- Top of a drone's outrunner motor: joins magnet ring, shaft and propeller, and must move cooling air through the winding.
- Datum: the propeller's seat, on the shaft's axis; depths downwards, mm.
- Propeller: four M3 screws at (±8.1, ±8.1), reaching 7 deep.
- Magnet ring: 86 bore, 89 outside, upper edge at 6. Its magnets line the bore from 9 downwards. It is bonded on.
- Shaft: 12.04 diameter, pressed in; its 15 mm head rests on the seat.
- Upper bearing's inner ring: face at 13, 15.8 outside. A stationary circlip of 20.8 bore surrounds the space just above it.
- Stationary below: bearing tower, 30 across, top at 9; winding, top at 7, between radii 30 and 39.
- Loads: 138 N lift, 5.4 N m, 3,840 rpm. Half the motors turn each way.
- Rain and spray; the motor is open underneath.
- 12,000 a year.

The cap carries lift and torque, and must also act as a fan. At 12,000 a year, casting its vanes in place is cheaper than milling them, so it is die-cast in A380. Spigot, shaft bore, threads and the face that meets the bearing are then cut in one set-up from below, and the propeller's seat is faced square to that bore in a second, so that magnets and propeller run true.

Twelve straight radial vanes, about 2 mm thick, stand under a 2.2 mm roof. Being straight, they work in either direction. Their tips end 1 mm above the winding. Each vane ends in a foot about 7.5 mm wide, which sits on the magnet ring and locates in its bore at 85.94 mm. Between the feet, gaps 2.4 mm high let the air out under sloping eaves that shed rain.

The middle is 7 mm thick, the full reach of the propeller screws. A nose about 16 mm across passes through the circlip and meets the bearing's inner ring.

CAD program (FreeCAD, mm):

```python
"""Rotor cap. A fan: its vanes draw air in under the bell and through the winding, and throw it out between their feet. Z points up, and the propeller's seat is at z = 45."""

import math
import FreeCAD as App
import Part
from FreeCAD import Vector

TOWER_TOP = 36
BEARING_BORE = 12
BEARING_W = 6
BEARING_ZS = (6, 26)
BELL_R, BELL_Z, BELL_BORE, BELL_TOP, VENT_H = 44.5, (13.5, 39), 86, 45, 2.4
VANE_ANGLES, VANE_T, VANE_FOOT = range(0, 360, 30), 2.2, 8
HUB_HOLES = [(x, y) for x in (-8.1, 8.1) for y in (-8.1, 8.1)]  # on a 23 circle
O, Z = Vector(0, 0, 0), Vector(0, 0, 1)


def tan(degrees):
    return math.tan(math.radians(degrees))


def outline(points):
    return Part.Face(Part.makePolygon(points + points[:1]))


def turned(points, angle=360):
    """A profile of (radius, height) points revolved about Z."""
    return outline([Vector(radius, 0, z) for radius, z in points]).revolve(O, Z, angle)


def rib(x0, x1, root_z, tip_z, thick, draft):
    """A drafted rib that stands on the x axis from x0 to x1."""
    root = thick / 2
    tip = root - abs(tip_z - root_z) * tan(draft)
    section = outline([Vector(x0, -root, root_z), Vector(x0, root, root_z), Vector(x0, tip, tip_z), Vector(x0, -tip, tip_z)])
    return section.extrude(Vector(x1 - x0, 0, 0))


CLIP_Z = BEARING_ZS[1] + BEARING_W
SPIGOT_D, SPIGOT_Z, CAP_HUB_Z, EAVES_Z = BELL_BORE - 0.06, BELL_Z[1] - 2.5, TOWER_TOP + 2, BELL_Z[1] + VENT_H


def vane_feet(profile):
    """A sector of a ring of that profile, cut down to one foot for each vane."""
    sector = turned(profile, 20).rotated(O, Z, -10)
    foot = sector.common(rib(0, BELL_R, BELL_TOP, SPIGOT_Z - 1, VANE_FOOT, 3))
    return [foot.rotated(O, Z, angle) for angle in VANE_ANGLES]


r, rim, under = SPIGOT_D / 2, BELL_Z[1], BELL_TOP - 2.2
cap = turned([(0, BELL_TOP), (35, BELL_TOP), (BELL_R - 1, EAVES_Z + 2), (BELL_R - 0.1, EAVES_Z + 1.4), (BELL_R, EAVES_Z), (r - 1, EAVES_Z), (35, under), (16, under), (15.5, CAP_HUB_Z), (8.2, CAP_HUB_Z), (7.7, CLIP_Z), (0, CLIP_Z)])
feet = vane_feet([(r - 2.2, EAVES_Z + 1), (r - 1.8, SPIGOT_Z), (r, SPIGOT_Z), (r, rim), (BELL_R - 0.3, rim), (BELL_R - 0.15, EAVES_Z + 1)])
vane = rib(14, r - 1.5, under + 0.2, rim, VANE_T, 3)
vanes = [vane.rotated(O, Z, angle) for angle in VANE_ANGLES]
gate_pad = Part.makeBox(1.05, 6.8, 1.6, Vector(BELL_R - 1, -3.4, EAVES_Z))
cap = cap.multiFuse(feet + vanes + [gate_pad]).removeSplitter()

cap = cap.cut(Part.makeCylinder(BEARING_BORE / 2, 20, Vector(0, 0, BELL_TOP - 20)))
cap = cap.cut(Part.makeCone(BEARING_BORE / 2 - 0.5, BEARING_BORE / 2 + 0.5, 1, Vector(0, 0, BELL_TOP - 1)))
for x, y in HUB_HOLES:
    cap = cap.cut(Part.makeCylinder(1.5, BELL_TOP - CAP_HUB_Z, Vector(x, y, CAP_HUB_Z)))

result = cap.removeSplitter()
Part.show(result)
```
